The tip of a swinging crank arm drives a bar through a small roller, and this pin holds the roller. Measure from the arm's front face, plus toward the bar.

- Arm: 3 mm thick, bore 4 H7 with a 0.3 mm lead-in in front; the pin is pushed in from that side to a definite stop. A slide passes 0.3 mm behind the arm.
- Roller: hardened, bore 3.0 mm with a 0.3 mm chamfer at both ends, 5.96 mm outside, 4.5 mm long, from 0.55 to 5.05 mm. It must turn freely and not rub on the arm.
- Bar: a slot 6 mm wide starts at 0.39 mm, with its floor at 5.29 mm. It keeps the roller from coming off.
- The roller's load is 220 N at worst, centred at 2.8 mm, for 250,000 cycles with grease.
- One per mechanism, 800 a year.

The roller's bore allows a journal of only about 3 mm, loaded on a free end. At 2.97 mm it bends beside the collar at 220 × 2.3/2.57 = 197 MPa. Hardened and ground 100Cr6 carries that easily and gives the roller a hard surface to turn on.

The collar is 0.5 mm thick. It stops the pin on the arm and holds the roller away from it. At 5.2 mm across it can enter the 6 mm slot without touching the flanks. Since the bar keeps the roller on, the journal needs no groove or clip. It ends 5.0 mm out, 0.29 mm short of the slot's floor.

Behind the collar the pin is ground to 4.028 mm for a press fit in the arm. Of the arm's 3 mm it grips 2.5 mm, between the bore's lead-in and the pin's own 0.2 mm end chamfer. It ends flush with the arm's rear face, clear of the slide. Root radii of 0.15 mm relieve both steps at the collar.

CAD program (CadQuery, mm):

```python
"""Drive pin."""

import cadquery as cq

EDGE = 0.2
LEAD_IN = 0.3
RUN = 0.03  # a hardened journal is this much under its bore
LONG_ARM_T = 3
ROLLER_L = 4.5
ROLLER_BORE = 3
SEAT_D, SEAT_PRESS = 4, 0.028  # h6 pins in H7 seats, tight at every size within their tolerances
COLLAR_D = 5.2
COLLAR_T = 0.5
COLLAR_ROOT = 0.15
TIGHT = SEAT_D + SEAT_PRESS
DRIVE_PIN_STEPS = [(ROLLER_BORE - RUN, ROLLER_L)], (COLLAR_D, COLLAR_T), [(TIGHT, LONG_ARM_T)]


def collar_pin(before, collar, behind):
    """Origin on the face of the collar that stops on the crank; +Z runs into the arm, so the brief's plus is -Z here."""
    steps = [*before, collar, *behind]
    z = -sum(length for _, length in (*before, collar))
    pin = cq.Workplane("XY")
    for diameter, length in steps:
        pin = pin.union(cq.Workplane("XY", origin=(0, 0, z)).circle(diameter / 2).extrude(length))
        z += length
    # Where a journal goes through the seat first, a cone leads the press fit in behind it
    (tight, seat_l), *journal = behind
    if journal:
        pin = pin.union(
            cq.Workplane(obj=cq.Solid.makeCone(tight / 2, journal[0][0] / 2, LEAD_IN, pnt=cq.Vector(0, 0, seat_l)))
        )
    pin = pin.faces("<Z or >Z" if before else ">Z").edges().chamfer(EDGE)
    return (
        pin.edges("%CIRCLE")
        .filter(lambda e: -COLLAR_T <= round(e.Center().z, 3) <= 0 and e.radius() < collar[0] / 2 - COLLAR_ROOT)
        .fillet(COLLAR_ROOT)
    )


result = collar_pin(*DRIVE_PIN_STEPS)
```
